A 10 N m gear motor drives wire belts that can set fast in chocolate overnight, so a friction clutch must slip first. This part sits on the motor's shaft and carries the clutch. Distances run from the cabinet wall.
- The shaft is 10 mm in diameter and ends at 21 mm, with a flat 4.5 mm from its axis. A seal occupies the first 4.5 mm and needs a backing face.
- In order, the clutch has: a bronze ring 14 × 20 × 1 mm; the driven cup, 28 mm outside, its floor 3 mm thick with an 8.2 mm hole; a second ring; a 2 mm washer that must turn with this part, its 8.2 mm hole flattened 3.1 mm from the axis; disc springs 5.75 mm high, pressing 1,800 N; an M8 lock nut 9.2 mm high.
- The driven dog begins at 47.5 mm. A cover leaves 20 mm round the axis.
- Torque: 3.1 N m, or 4.6 with dry rings, at 16 rpm.
- 40 a year.

The hub is both the driving friction face and the bolt that squeezes the clutch, so I turn it in one piece from stainless 304. The two rings slip at 1,800 × 2 × 0.1 × 8.5 = 3,060 N mm.

The body is 28 mm across, like the cup, and 20 mm long. Its 10 mm bore is 17 mm deep and stops 3 mm short of the friction face. An M6 set screw bears on the shaft's flat: at 4.6 N m the edge of its 4 mm tip takes 4,600 / 2 = 2,300 N.

A boss 13.8 mm across centres the first ring. It is 0.7 mm high, so the cup bears on the 1 mm ring and never on the boss.

The 8 mm stud is 22.5 mm long: the stack takes 21.95 mm, and the dog begins 0.5 mm beyond its tip. A flat 3 mm from the axis turns the washer, so both rings drive. The spring force puts 1,800 / 32.8 = 55 MPa in the thread's core.

CAD program (FreeCAD, mm):

```python
"""Clutch hub. The belts' slip clutch: 1800 N of disc springs on two oiled bronze linings, whose friction of 0.1 fat doesn't lower. Its nut is set to slip at 3 N m, which is 150 N in a belt; running takes 1.2 N m. z = 0 is the hub's foot, 4.5 mm from the cabinet wall."""

import FreeCAD as App
import Part
from FreeCAD import Vector

HUB_BORE = 10
COUPLING_D = 28
COUPLING_BORE = 17
COUPLING_SCREW = 6
CLUTCH_HUB_L = 20
CLUTCH_STUD = (8, 22.5)
CLUTCH_FLOOR = 3
LINING = (20, 14, 1)

CUP_Z = CLUTCH_HUB_L + LINING[2]

d, length = CLUTCH_STUD
top = CLUTCH_HUB_L + length

body = Part.makeCone(COUPLING_D / 2 - 0.5, COUPLING_D / 2, 0.5)
body = body.multiFuse([
    Part.makeCylinder(COUPLING_D / 2, CLUTCH_HUB_L - 0.5, Vector(0, 0, 0.5)),
    Part.makeCylinder(d / 2, length - 0.8, Vector(0, 0, CLUTCH_HUB_L)),
    Part.makeCone(d / 2, d / 2 - 0.8, 0.8, Vector(0, 0, top - 0.8)),
    Part.makeCylinder((LINING[1] - 0.2) / 2, CUP_Z - 0.3 - CLUTCH_HUB_L, Vector(0, 0, CLUTCH_HUB_L)),  # centres the first lining
]).removeSplitter()

bore = Part.makeCylinder(HUB_BORE / 2, COUPLING_BORE)
screw = Part.makeCylinder(COUPLING_SCREW / 2, COUPLING_D / 2 + 1, Vector(0, 0, COUPLING_BORE / 2), Vector(0, 1, 0))
flat_z = CUP_Z + CLUTCH_FLOOR + 0.5
flat = Part.makeBox(2 * d, d / 2 + 1, top - flat_z + 1, Vector(-d, d / 2 - 1, flat_z))  # keys the washer

result = body.cut(bore).cut(screw).cut(flat).removeSplitter()
Part.show(result)
```
